A robot nods with a servo that stands on its chest deck. This part holds the servo. Heights are from the nodding axis, which lies sideways.

- Deck: at −65 mm, with four M4 screws from below at 22 mm fore and aft and 16 mm to each side. Two 3 mm cables come up 20 mm behind the axis through a 10 mm bush that stands 2 mm proud: one ends at the servo's back, the other goes on to the head. A third, also 3 mm, leaves the servo's front for the drive above the collar.
- Servo: 40 mm along the axis, 34 mm thick, reaching down to −41 mm. Two M4 threads in its end, 12 mm either side of the middle.
- A 10 mm hexagon pin leaves the servo at both ends, to ears that start 24.3 mm from the middle.
- Above, a flat collar of 92 mm diameter, underside at 21 mm, nods ±25° with the ears.
- Peak torque 10 N m; the head weighs about 2.4 kg.
- 20 a year.

The ears leave 48.6 mm, so the housing is 48 mm wide, and the servo takes 40 of it. The side walls therefore come out at 3.7 mm, and I mill the part from 6061 to keep them stiff.

The pocket is 50 mm fore and aft round a 34 mm servo. That leaves 8 mm on either side: the rear space takes the two cables from the deck, and the front space the one that leaves the servo. Between servo and deck lie 24 mm of solid metal. The deck's screws get 11 mm of thread there, and the servo's two screws are sunk 16 mm from below. At peak they share 10 N m / 17 mm = 590 N.

The top can't be square: at 25° the collar would hit its corners. It slopes from 30 mm out at a height of 8 mm to 9 mm out at 18 mm, and clears the collar by about 0.9 mm. Holes of 13 mm let the hexagon pin turn freely.

The part in build123d (millimetres):

```python
"""Neck base."""

import functools
import math
from typing import NamedTuple
from build123d import *

NECK = (-6, 348)  # x, z of the pitch axis in the chest
PITCH = {2: 0.4, 2.5: 0.45, 3: 0.5, 4: 0.7, 5: 0.8, 6: 1, 8: 1.25, 10: 1.5, 12: 1.75}
CLEARANCE = {2: 2.4, 2.5: 2.9, 3: 3.4, 4: 4.5, 5: 5.5, 6: 6.6, 8: 9}
CAP_HEAD = {2: 3.8, 2.5: 4.5, 3: 5.5, 4: 7, 5: 8.5, 6: 10, 8: 13}  # ISO 4762
PLATE_BUSH = (10, 6)
CHEST_DECK = 283


class Servo(NamedTuple):
    """A servo with a hollow output. In its own frame its axis is x, and its case reaches along z; in this part it is turned, with its axis along y and its case down."""

    width: float
    thick: float
    reach: float
    hub: float
    hexagon: float
    screws: tuple = ()


WRIST_SERVO = Servo(40, 34, 41, 18, 10, ((-12, 0), (12, 0)))
NECK_X = 30
NECK_Y = 24
NECK_SCREWS = [(x, y) for x in (-22, 22) for y in (-16, 16)]
ADD = Mode.ADD
CUT = Mode.SUBTRACT
SKETCH_PLANE = {"x": Plane.YZ, "y": Plane.XZ, "z": Plane.XY}
AXIS = {"x": Vector(1, 0, 0), "y": Vector(0, 1, 0), "z": Vector(0, 0, 1)}
piece = functools.cache


def both(size):
    return -size, size


def point(axis, place, level):
    """The point at `place` in the sketch plane across `axis`, at that coordinate along it."""
    return SKETCH_PLANE[axis].from_local_coords(place) + AXIS[axis] * level


def closed(runs):
    """A face from runs of one point (a corner) or three (an arc), joined by straight lines."""
    edges = []
    for run, following in zip(runs, runs[1:] + runs[:1]):
        if len(run) == 3:
            edges.append(Edge.make_three_point_arc(*run))
        if (following[0] - run[-1]).length > 1e-6:
            edges.append(Edge.make_line(run[-1], following[0]))
    return Face(Wire(edges))


def outline(*corners):
    """A polygon. A third number rounds that corner, or chamfers it if negative."""
    points, runs = [Vector(c[0], c[1]) for c in corners], []
    for k, corner in enumerate(corners):
        here, r = points[k], corner[2] if len(corner) > 2 else 0
        back, on = (points[k - 1] - here).normalized(), (points[(k + 1) % len(points)] - here).normalized()
        half = math.radians(back.get_angle(on)) / 2
        if r > 0:
            reach = r / math.tan(half)
            runs.append([here + back * reach, here + (back + on).normalized() * (r / math.sin(half) - r), here + on * reach])
        else:
            runs += [[here - back * r], [here - on * r]] if r else [[here]]
    return closed(runs)


def rect(us, vs, r=0):
    return outline((us[0], vs[0], r), (us[1], vs[0], r), (us[1], vs[1], r), (us[0], vs[1], r))


def pad(axis, span, sketch, mode=ADD):
    """Extrudes a sketch between two coordinates along x, y or z."""
    face = Pos(AXIS[axis] * span[0]) * SKETCH_PLANE[axis].location * sketch
    extrude(face, amount=abs(span[1] - span[0]), dir=AXIS[axis] * math.copysign(1, span[1] - span[0]), mode=mode)


def turn(*profile, axis="z", at=((0, 0),), mode=ADD):
    """Revolves a profile of (radius, coordinate along the axis) about each of the places."""
    section = profile[0] if isinstance(profile[0], Face) else outline(*profile)
    for place in at:
        origin, radial = point(axis, place, 0), SKETCH_PLANE[axis].x_dir
        revolve(Plane(origin, x_dir=radial, z_dir=radial.cross(AXIS[axis])).location * section, Axis(origin, AXIS[axis]), mode=mode)


def ring(bore, d, span, axis="z", at=((0, 0),), mode=ADD):
    turn((bore / 2, span[0]), (d / 2, span[0]), (d / 2, span[1]), (bore / 2, span[1]), axis=axis, at=at, mode=mode)


def holes(axis, places, d, span):
    ring(0, d, span, axis, places, CUT)


def stepped(axis, places, face, way, *steps):
    """Cuts holes of (radius, depth) steps into the face at that coordinate."""
    profile = [(0, 0), *steps, (0, steps[-1][1])]
    turn(*[(r, face + math.copysign(depth, way)) for r, depth in profile], axis=axis, at=places, mode=CUT)


def tapped(axis, places, m, face, depth):
    """Blind threads, drilled three pitches deeper."""
    core = (m - PITCH[m]) / 2
    stepped(axis, places, face, depth, (m / 2, 0), (m / 2, abs(depth)), (core, abs(depth)), (core, abs(depth) + 3 * PITCH[m]))


def counterbored(axis, places, m, face, depth, head_depth):
    """Clearance holes, counterbored for ISO 4762."""
    rim, r = CAP_HEAD[m] / 2 + 0.25, CLEARANCE[m] / 2
    stepped(axis, places, face, depth, (rim, 0), (rim, head_depth), (r, head_depth), (r, abs(depth)))


NECK_CABLE = (-20, 0)
NECK_LOW = CHEST_DECK - NECK[1]
NECK_SERVO_SCREWS = [(0, u) for u, _ in WRIST_SERVO.screws]


@piece
def make_neck_base():
    floor, top = -WRIST_SERVO.reach, WRIST_SERVO.thick / 2 + 1
    with BuildPart() as base:
        pad("y", both(NECK_Y), outline((-NECK_X, NECK_LOW), (NECK_X, NECK_LOW), (NECK_X, 8), (9, top), (-9, top), (-NECK_X, 8)))  # the slopes clear the collar
        pad("z", (floor, top), rect(both(NECK_X - 5), both(WRIST_SERVO.width / 2 + 0.3), 6.5), CUT)
        holes("y", [(0, 0)], 13, both(NECK_Y))
        counterbored("z", NECK_SERVO_SCREWS, 4, NECK_LOW, floor - NECK_LOW, 16)
        tapped("z", NECK_SCREWS, 4, NECK_LOW, 11)
        holes("z", [NECK_CABLE], 8, (NECK_LOW, floor))
        holes("z", [NECK_CABLE], PLATE_BUSH[0] + 0.5, (NECK_LOW, NECK_LOW + 3))
    return base.part


result = make_neck_base()
```
